This is the upper half of the clamp that holds a drone's motor pod on the end of its arm. Distances are from the motor's upright axis, back along the arm, and heights are from the arm's axis.

- Arm: a 32 mm tube, which ends at 44.5 mm.
- The pod forms the lower half. Its seat runs from 44 to 86 mm, and its joint face lies 0.25 mm below the axis. It has four tapped M3 holes at 59 and 79 mm, 22 mm to each side.
- From the tube's end to the pod runs a hollow neck for leads, 29 mm wide and 7.5 mm high above the axis. Rain must not get in where it meets the tube.
- The spinning motor bell reaches back to 37.5 mm, from a height of 8.8 mm upward.
- Rotor thrust is 118 N upward on the motor's axis.
- The air carries spray and salts.
- Quantity: 6,000 a year.

The thrust tries to tip the pod on the tube. If only the two screw rows, 20 mm apart, resist, the cap takes 118 × 59 / 20 = 350 N. That is light work for four M3 screws, so the shape follows from casting and sealing.

I choose die-cast A380, painted. The seat, the screw holes and the notch for the neck are all cored, so the cap needs no machining.

The half shell has a 2.5 mm wall with three ribs 1 mm high. Its ears are 6 mm thick and 52 mm wide. The joint face stops 0.25 mm short of the axis. With the pod's half this leaves a 0.5 mm gap, so the screws squeeze the tube and not the faces.

At the motor end the shell closes in a wall that reaches over the pod's neck with 0.3 mm of play, as a hood against rain. It ends at 39.5 mm, 2 mm from the bell.

The hood turns falling rain aside, but it doesn't seal. Beside the tube's end the 0.5 mm joint opens into the hollow, and both this joint and the 0.3 mm of play draw water in. So as the cap is fitted, both gaps are filled with a bead of neutral-cure silicone, from the tube's end to the wall's outer face. Water also creeps along the tube in its seat, so another bead goes all round the tube's end, against the walls that it faces in both halves. It has 0.5 mm to fill at top and bottom and up to 1.7 mm at the neck, and its lower half is laid before the pod goes on. The screws are tightened while the silicone is wet, and what they press out is wiped off flush, clear of the spinning bell. A cap that has been taken off needs new beads.

CAD program (CadQuery, mm):

```python
"""Pod cap, drawn upside down: the origin is where the motor's axis meets the arm's, the arm lies toward -x, and z points down in the drone."""

import math
import cadquery as cq

SIDES = (1, -1)
M3_CLEAR = 3.4
CLAMP_GAP = 0.5  # left open in every split clamp, so that its screws squeeze the tube
TUBE_D = 32
POD_TOP = 7.5
POD_SPLIT = -CLAMP_GAP / 2
SOCKET_D, SOCKET_RIB_D, SOCKET_MOUTH, SOCKET_SEAT, SOCKET_END = 37, 39, -86, -44, -39.5
SOCKET_RIBS = (-82, -64, -47)
EAR_X, EAR_L, EAR_W, EAR_T = -69, 30, 52, 6
CAP_SCREWS = [(x, 22 * s) for x in (-79, -59) for s in SIDES]
NECK_W, NECK_L, NECK_GAP = 29, 12, 0.3


def tan(degrees):
    return math.tan(math.radians(degrees))


def cored_holes(places, d, z, length, draft):
    """Tapered holes that are d across at z and widen over length."""
    return cq.Workplane("XY", origin=(0, 0, z)).pushPoints(places).circle(d / 2).extrude(length, taper=-draft)


SEAT_END = cq.Plane(origin=(SOCKET_SEAT, 0, -TUBE_D / 2), xDir=(0, 1, 0), normal=(-1, 0, tan(3)))


def tube_side():
    """A block that fills the tube's side of the seat's leaning end."""
    return cq.Workplane(SEAT_END).rect(200, 200).extrude(100)


def tube_seat(beyond=1):
    return (
        cq.Workplane("YZ", origin=(SOCKET_MOUTH - beyond, 0, 0))
        .circle(TUBE_D / 2)
        .extrude(beyond - SOCKET_MOUTH)
        .intersect(tube_side())
    )


def socket_half():
    """Half of the ribbed clamp on the tube's end, drawn below the tube's axis."""
    r, rib, lean = SOCKET_D / 2, SOCKET_RIB_D / 2, SOCKET_D * tan(2)
    ribs = [p for x in SOCKET_RIBS for p in ((x - 2.5, r), (x - 1.5, rib), (x + 1.5, rib), (x + 2.5, r))]
    ends = (
        cq.Workplane("XZ")
        .polyline([(SOCKET_MOUTH, POD_SPLIT), (SOCKET_MOUTH + lean, -SOCKET_D), (SOCKET_END - lean, -SOCKET_D), (SOCKET_END, POD_SPLIT)])
        .close()
        .extrude(SOCKET_D, both=True)
    )
    ears = (
        cq.Workplane("XY", origin=(EAR_X, 0, POD_SPLIT))
        .placeSketch(cq.Sketch().rect(EAR_L, EAR_W).vertices().fillet(3))
        .extrude(-EAR_T, taper=2)
    )
    return (
        cq.Workplane("XY")
        .polyline([(SOCKET_MOUTH - 1, 0), (SOCKET_MOUTH - 1, r), *ribs, (SOCKET_END + 1, r), (SOCKET_END + 1, 0)])
        .close()
        .revolve(360, (0, 0, 0), (1, 0, 0))
        .intersect(ends)
        .union(ears)
        .cut(tube_seat())
    )


def neck_notch():
    """From the tube's end to the pod's wall."""
    top, bottom = NECK_W / 2 + NECK_GAP, NECK_W / 2 + NECK_GAP - 0.4
    depth = POD_TOP + NECK_GAP
    return (
        cq.Workplane("YZ", origin=(SOCKET_SEAT, 0, 0))
        .polyline([(bottom, -depth), (top, 0), (-top, 0), (-bottom, -depth)])
        .close()
        .extrude(NECK_L)
        .cut(tube_side())
    )


result = (
    socket_half()
    .cut(neck_notch())  # its end wall is a hood over the pod's neck, sealed at fitting with silicone, which isn't drawn
    .cut(cored_holes(CAP_SCREWS, M3_CLEAR, POD_SPLIT - EAR_T, EAR_T, 3))
)
```
